This is the upright pin on which a gate motor's link arm swings in its bracket, outdoors and without grease. Measured down from the top of a 2 mm washer (10.5 mm bore, 20 mm outside), it passes an upper ear from 2 to 7 mm, the link's two polyamide bushes, centred at 12.5 mm in a gap from 7 to 17 mm, and a lower ear from 17 to 20.5 mm, where a pocket holds an M8 nylon-insert nut, 8 mm high, against turning; the ears are reamed to 10 H7, and the bushes' 10 mm bores can close by 0.10 mm when pressed in and wet. The link loads it sideways with up to 1,600 N, one hexagon key from above must tighten it without squeezing the ears, and 20,000 a year are wanted.

The ears must stay unclamped, so the nut stops on the bolt itself. A plain shank runs 21 mm from the head to a shoulder, 0.5 mm past the pocket's floor, and the nut tightens against that. A relief 6.4 mm in diameter and 1.5 mm long lets it run right up. The 30 mm length brings the tip 1 mm through the nut.

The shank is ground to 9.85 mm, which leaves 0.05 mm in the tightest bush. It bears plain in both ears, with no thread in the load path. Even with the pull as a point load, of which the lower ear takes 1,600 × 8 / 14.25 = 900 N, bending is 900 × 6.25 / 94 = 60 MPa.

Stainless 304 suits the weather. Cold heading from 10 mm wire wastes little metal, and the 17 mm head is 1.7 times the wire, within reach of three blows. Its socket takes a 6 mm key. The thread and relief are rolled, and the bolt is passivated.

The model, in FreeCAD:

```python
"""Pivot bolt."""

import math

import FreeCAD as App
import Part
from FreeCAD import Vector

SPOT_Z = 10
POCKET_Z = -8.5
PIVOT_D = 10  # H7, reamed through both ears in one pass
WASHER_T = 2
HEAD_D, HEAD_H, HEAD_SIDE, CROWN_D, CROWN_R, HEAD_EDGE_R = 17, 7, 5, 8, 14, 2
SOCKET_AF, SOCKET_DEPTH = 6.1, 4  # ISO 4762 socket for a hexagon key of 6
SHANK_D, SHANK_EDGE_R = PIVOT_D - 0.15, 0.2  # ground shank, which bears in both ears and runs free in the bushes when they are pressed in and swollen by rain
NUT_PLAY = 0.5  # the nut seats on the shank's end, clear of the pocket's floor: it clamps neither ear nor paint
SHANK_L = WASHER_T + SPOT_Z - POCKET_Z + NUT_PLAY
THREAD_D, THREAD_PITCH, BOLT_L = 8, 1.25, 30  # M8, tightened to 6 Nm; its tip and the nut's collar stand up to 4 below the boss under the lower ear, in which the nut's pocket is sunk
RELIEF_D, RELIEF_L = 6.4, 1.5  # groove that lets the nut run up to the shank


def bolt_section():
    """Half the bolt's section: radius along X, the axis along Z, origin under the head."""
    thread_from, tip = SHANK_L + RELIEF_L, THREAD_PITCH / 2

    # crown arc, bulging outwards
    crown_start = Vector(CROWN_D / 2, 0, HEAD_H)
    crown_end = Vector(HEAD_D / 2, 0, HEAD_SIDE)
    chord = crown_end - crown_start
    inward = Vector(chord.z, 0, -chord.x).normalize()
    crown_centre = (crown_start + crown_end) * 0.5 + inward * math.sqrt(CROWN_R**2 - (chord.Length / 2) ** 2)

    # rounded edge, tangent to the crown and to the head's side
    edge_x = HEAD_D / 2 - HEAD_EDGE_R
    edge_z = crown_centre.z + math.sqrt((CROWN_R - HEAD_EDGE_R) ** 2 - (edge_x - crown_centre.x) ** 2)
    edge_centre = Vector(edge_x, 0, edge_z)
    edge_dir = (edge_centre - crown_centre).normalize()
    edge_start = crown_centre + edge_dir * CROWN_R
    edge_end = Vector(HEAD_D / 2, 0, edge_z)

    crown_dir = ((crown_start - crown_centre) + (edge_start - crown_centre)).normalize()
    crown = Part.Arc(crown_start, crown_centre + crown_dir * CROWN_R, edge_start).toShape()
    edge_mid = edge_centre + (edge_dir + Vector(1, 0, 0)).normalize() * HEAD_EDGE_R
    head_edge = Part.Arc(edge_start, edge_mid, edge_end).toShape()

    outline = Part.makePolygon([
        edge_end,
        Vector(HEAD_D / 2, 0, 0),
        Vector(SHANK_D / 2, 0, 0),
        Vector(SHANK_D / 2, 0, -SHANK_L),
        Vector(RELIEF_D / 2, 0, -SHANK_L),
        Vector(RELIEF_D / 2, 0, -thread_from),
        Vector(THREAD_D / 2, 0, -thread_from),
        Vector(THREAD_D / 2, 0, tip - BOLT_L),
        Vector(THREAD_D / 2 - tip, 0, -BOLT_L),
        Vector(0, 0, -BOLT_L),
        Vector(0, 0, HEAD_H),
        crown_start,
    ])
    return Part.Face(Part.Wire([crown, head_edge] + outline.Edges))


half = bolt_section()
bolt = half.revolve(Vector(0, 0, 0), Vector(0, 0, 1), 360)

# edges and roots under the head and at the shank's end
corners = [
    edge
    for edge in bolt.Edges
    if isinstance(edge.Curve, Part.Circle)
    and any(abs(edge.Curve.Center.z - level) < 0.01 for level in (0, -SHANK_L))
]
bolt = bolt.makeFillet(SHANK_EDGE_R, corners)

socket_r = SOCKET_AF / math.cos(math.pi / 6) / 2
hexagon = [
    Vector(socket_r * math.cos(i * math.pi / 3), socket_r * math.sin(i * math.pi / 3), HEAD_H)
    for i in range(6)
]
socket = Part.Face(Part.makePolygon(hexagon + hexagon[:1])).extrude(Vector(0, 0, -SOCKET_DEPTH))

result = bolt.cut(socket)
Part.show(result)
```
